Two of these hold a resolver's stator in a motor's rear shield, on opposite sides. With the screws loose the stator can be turned to its zero; tightened, it must stay there. Origin on the shaft's axis, x through the middle of the clamp; z = 0 is the plane that it lies on.
- Stator: 52 mm across, its step level with z = 0; above that a neck of 47 mm rises.
- Shield: two M3 threads on a 64 mm circle, 18° to each side of x. The shield's face is 0.3 mm lower between radius 25.8 and 35.8. Outside that it is level with z = 0, but only on two round heels, one behind each thread at 18° to x, centred on radius 36.5 and some 5.8 mm across; round them there is nothing to rest on.
- In transit the 0.14 kg stator sees 50 g.
- Stay inside radius 42, and within 35° of x on each side; leads and another bracket lie beyond.
- 24,000 a year.

The clamp works as a short lever: its outer edge rests on the shield, its inner edge on the stator's step, and the screws pull between them. With contact at about radius 37.4 and 25 and screws at 32, the stator gets (37.4 - 32) / (37.4 - 25), some 43 % of the screws' force. The shock asks for only 0.14 x 50 x 9.81 = 69 N.

A flat sector does this without a bend, because the shield's lower face already gives the bridge its room. It runs from radius 24, which laps the step by 2 mm and clears the neck by 0.5, out to 39. It spans 29° to each side, enough to take both 3.4 mm holes with metal round them.

It is stamped from DC01, 2.5 mm thick, with corners of 2 mm, and zinc plated.

The model, in build123d:

```python
"""Resolver clamp."""

import math
from build123d import *

CLEARANCE = {3: 3.4, 4: 4.5, 6: 6.6}
POST_CIRCLE = 64
POST_SPREAD = 18
CLAMP_THICK, CLAMP_REACH, CLAMP_SPAN = 2.5, (24, 39), 29


def polar(radius, angle):
    return radius * math.cos(math.radians(angle)), radius * math.sin(math.radians(angle))


POST_PAIR = [polar(POST_CIRCLE / 2, s * POST_SPREAD) for s in (-1, 1)]


def clamp_outline():
    with BuildSketch() as sketch:
        Polygon((0, 0), polar(60, -CLAMP_SPAN), polar(60, CLAMP_SPAN), align=None)
        Circle(CLAMP_REACH[1], mode=Mode.INTERSECT)
        Circle(CLAMP_REACH[0], mode=Mode.SUBTRACT)
        fillet(sketch.vertices().filter_by(lambda v: abs(v.Y) > 1), 2)
        with Locations(*POST_PAIR):
            Circle(CLEARANCE[3] / 2, mode=Mode.SUBTRACT)
    return sketch.sketch


with BuildPart() as part:
    extrude(clamp_outline(), CLAMP_THICK)

result = part.part
```
